A small gearmotor swings a prosthetic thumb through this worm, and the thumb has to stay put when the power is off. We need 200 a year.

Datum is the wheel's axis, z along the worm toward the motor. The bronze wheel has 18 teeth of module 0.7, cut for a single-start right-hand worm, and lies 10.3 mm from the worm's axis. On the motor's side a bronze bush, bore 4.0 mm with no chamfer at its inner mouth, runs from z 2.85 to 5.85. On the other side a bronze plug, bore 3.0 mm with a 0.5 mm chamfer at its mouth, runs from −5.45 to −9.25. Their inner faces take the thrust, up to 206 N either way. The worm goes in through the plug's hole, 10 mm clear.

The motor's shaft is 2.5 mm, with a tang 1.5 mm thick from z 3.8 to 5.7. It runs at up to 180 rpm and brings 150 mN m at stall. The case is packed with grease.

The wheel's pitch radius is 6.3 mm, which leaves 4.0 mm for the worm, so its pitch diameter is 8 mm. One start of 2.2 mm lead then gives a 5 degree angle. That holds the thumb as long as friction stays above about 0.08, which has to be proved with the grease used.

The worm's few turns do all the sliding, so it is 420 stainless: turned, hardened, then ground on the journals and polished on the flanks. The thread is 9.4 mm outside and passes the 10 mm hole. It runs from z −3.4 to 2.5; contact stays within about 2 mm of the middle.

Necks of 6.2 mm, just under the thread's root, let the tool run out, and their end faces carry the thrust with 0.05 mm of play at each bearing. The journals are 3.97 and 2.97 mm. The thin one has a 0.5 mm fillet that fits the plug's chamfer. The thick one has no chamfer to run into: a grinding wheel can't leave a sharp corner, and a radius of 0.2 mm there would ride on the bush's edge and hold the thrust faces 0.12 mm apart. So the wheel runs out into an undercut beside the shoulder, 0.3 mm wide and 0.1 mm deep. The undercut's own corner may keep a radius of up to 0.1 mm, which stays below the journal. A slot 1.6 mm wide and 1.8 mm deep in the thicker one takes the tang.

The part in build123d (millimetres):

```python
"""Worm. Single start, right-handed; the wheel meshes on +X at z = 0."""

import math
from build123d import *

LEAD_IN = 0.3
RUN = 0.03  # play of a journal in its bearing, on the diameter
JOINT_PIN_D = 3
NOSE_L = 2.5
TANG_SLOT_W = 1.6
TANG_SLOT_DEPTH = 1.8
MODULE = 0.7
WORM_PITCH_D = 8
WORM_LEAD = math.pi * MODULE
WORM_ROOT_D, WORM_TIP_D = WORM_PITCH_D - 2.5 * MODULE, WORM_PITCH_D + 2 * MODULE
WORM_THREAD, WORM_SHOULDERS, WORM_END = (-3.4, 2.5), (-5.4, 2.8), -8.2
THUMB_SHAFT_D = 4
COLLAR_R = 0.5
UNDERCUT_W, UNDERCUT_DEPTH = 0.3, 0.1  # the grinding wheel runs out here, beside the thick journal's shoulder
CASE_R = 8.4
MOTOR_WALL = (3.35, CASE_R)  # along the worm
DOWN = (Align.CENTER, Align.CENTER, Align.MAX)


def turn(*profile, mode=Mode.ADD):
    """Revolves points (diameter, z) about Z, at each current location."""
    add(Solid.revolve(Face(Wire.make_polygon([(d / 2, 0, z) for d, z in profile])), 360, Axis.Z), mode=mode)


def inside_corner(shaft, z):
    """The edge where a journal meets its shoulder."""
    return shaft.edges().filter_by(GeomType.CIRCLE).filter_by_position(Axis.Z, z - 0.1, z + 0.1).sort_by(SortBy.RADIUS)[0]


WORM_FLANK = math.tan(math.radians(20))
WORM_GROOVE_FLOOR = WORM_LEAD / 2 - 2.5 * MODULE * WORM_FLANK
WORM_NECK_D = WORM_ROOT_D - 0.05
WORM_TANG_END = MOTOR_WALL[1] - NOSE_L - 0.5

root, out = WORM_ROOT_D / 2, WORM_TIP_D / 2 + 0.1
floor, mouth = WORM_GROOVE_FLOOR / 2, WORM_GROOVE_FLOOR / 2 + (out - root) * WORM_FLANK
groove = Solid.sweep(Face(Wire.make_polygon([(root, 0, -floor), (out, 0, -mouth), (out, 0, mouth), (root, 0, floor)])),
                     Edge.make_helix(WORM_LEAD, WORM_LEAD, WORM_PITCH_D / 2), is_frenet=True)
small, large, neck = JOINT_PIN_D - RUN, THUMB_SHAFT_D - RUN, WORM_NECK_D
with BuildPart() as worm:
    turn((0, WORM_END), (small - 2 * LEAD_IN, WORM_END), (small, WORM_END + LEAD_IN), (small, WORM_SHOULDERS[0]), (neck, WORM_SHOULDERS[0]), (neck, WORM_THREAD[0]),
         (WORM_TIP_D, WORM_THREAD[0]), (WORM_TIP_D, WORM_THREAD[1]), (neck, WORM_THREAD[1]), (neck, WORM_SHOULDERS[1]),
         (large - 2 * UNDERCUT_DEPTH, WORM_SHOULDERS[1]), (large - 2 * UNDERCUT_DEPTH, WORM_SHOULDERS[1] + UNDERCUT_W), (large, WORM_SHOULDERS[1] + UNDERCUT_W),
         (large, WORM_TANG_END - LEAD_IN), (large - 2 * LEAD_IN, WORM_TANG_END), (0, WORM_TANG_END))
    fillet(inside_corner(worm, WORM_SHOULDERS[0]), COLLAR_R)
    for k in range(-3, 2):
        add(Pos(0, 0, k * WORM_LEAD) * groove, mode=Mode.SUBTRACT)
    with Locations((0, 0, WORM_TANG_END)):
        Box(2 * large, TANG_SLOT_W, TANG_SLOT_DEPTH, align=DOWN, mode=Mode.SUBTRACT)

result = worm.part
```
